In the landing gear of a crop-spraying drone, a horizontal rail runs between two legs and carries a spray boom. This fitting joins one end of the rail to a leg, and also gives a tank plate its seat. Datum: the leg's axis is z; the rail lies along -y, square to it.

- Leg: 16 mm tube, passing through, with a 5.5 mm cross hole along y.
- Rail: 14 mm solid bar; its end face is 12 mm from the leg's axis and tapped M5, 12 mm deep.
- Tank plate: 2 mm thick, its inner face at y = +20.7.
- One M5 x 45 bolt along y holds plate, leg and rail together. It squeezes the hollow fitting, so it is drawn up to 1 N m at most.
- A knock on the boom puts about 80 N sideways on the rail's end.
- Wet with spray.
- 480 a year.

Two crossing bores and a boss on the far side would take several set-ups to mill. Printed in PA12 powder the fitting is one piece without tooling, which suits 480 a year, and it does not corrode in spray.

The leg's sleeve is 24 mm across and 36 mm high, the rail's 21 mm across and 34 mm long from the leg's axis. The bores are 0.4 mm over the tubes, as printed holes need. That leaves walls of 3.8 and 3.3 mm, and 22 mm of grip on the rail. There, 80 N spread over 22 x 14 mm presses with only 0.3 MPa.

A 17 mm boss reaches out to the tank plate. A 5.5 mm hole runs straight through, so the bolt also pins the fitting's height on the leg. It has about 10 mm of thread in the rail, and any pull from the plate goes along the bolt into metal.

The model, in FreeCAD:

```python
"""Rail tee. On the leg (along z): the side rail enters from -y, and a tank plate is bolted to its +y boss."""

import FreeCAD as App
import Part
from FreeCAD import Vector

CLEAR = {3: 3.4, 4: 4.5, 5: 5.5}  # clearance holes by thread
LEAD_IN = 0.5
PRINT_SLIP = 0.4  # play of a tube in a printed bore
GEAR_D = 16
LEG_Y = 130
FOOT_D = 24
TUBE_STOP = 12
RAIL_D = 14
TEE_H, TEE_SLEEVE, TEE_D = 36, 34, 21
TANK_L = 296
TANK_PAD_SET = 2.7
BAND_Y = TANK_L / 2 + TANK_PAD_SET

Y = Vector(0, 1, 0)

leg = Part.makeCylinder(FOOT_D / 2, TEE_H, Vector(0, 0, -TEE_H / 2))
sleeve = Part.makeCylinder(TEE_D / 2, TEE_SLEEVE, Vector(0, 0, 0), -Y)
boss = Part.makeCylinder(TEE_D / 2 - 2, BAND_Y - LEG_Y, Vector(0, 0, 0), Y)
tee = leg.multiFuse([sleeve, boss]).removeSplitter()

bolt_hole = Part.makeCylinder(CLEAR[5] / 2, 2 * TEE_SLEEVE, Vector(0, -TEE_SLEEVE, 0), Y)
rail_bore = Part.makeCylinder((RAIL_D + PRINT_SLIP) / 2, TEE_SLEEVE, Vector(0, -TUBE_STOP, 0), -Y)
leg_bore = Part.makeCylinder((GEAR_D + PRINT_SLIP) / 2, 2 * TEE_H, Vector(0, 0, -TEE_H))
tee = tee.cut(bolt_hole).cut(rail_bore).cut(leg_bore).removeSplitter()

# both ends of the leg and the mouth of the sleeve
rims = [
    e for e in tee.Edges
    if abs(abs(e.CenterOfMass.z) - TEE_H / 2) < 1e-3 or abs(e.CenterOfMass.y + TEE_SLEEVE) < 1e-3
]
tee = tee.makeChamfer(LEAD_IN, rims)

result = tee
Part.show(result)
```
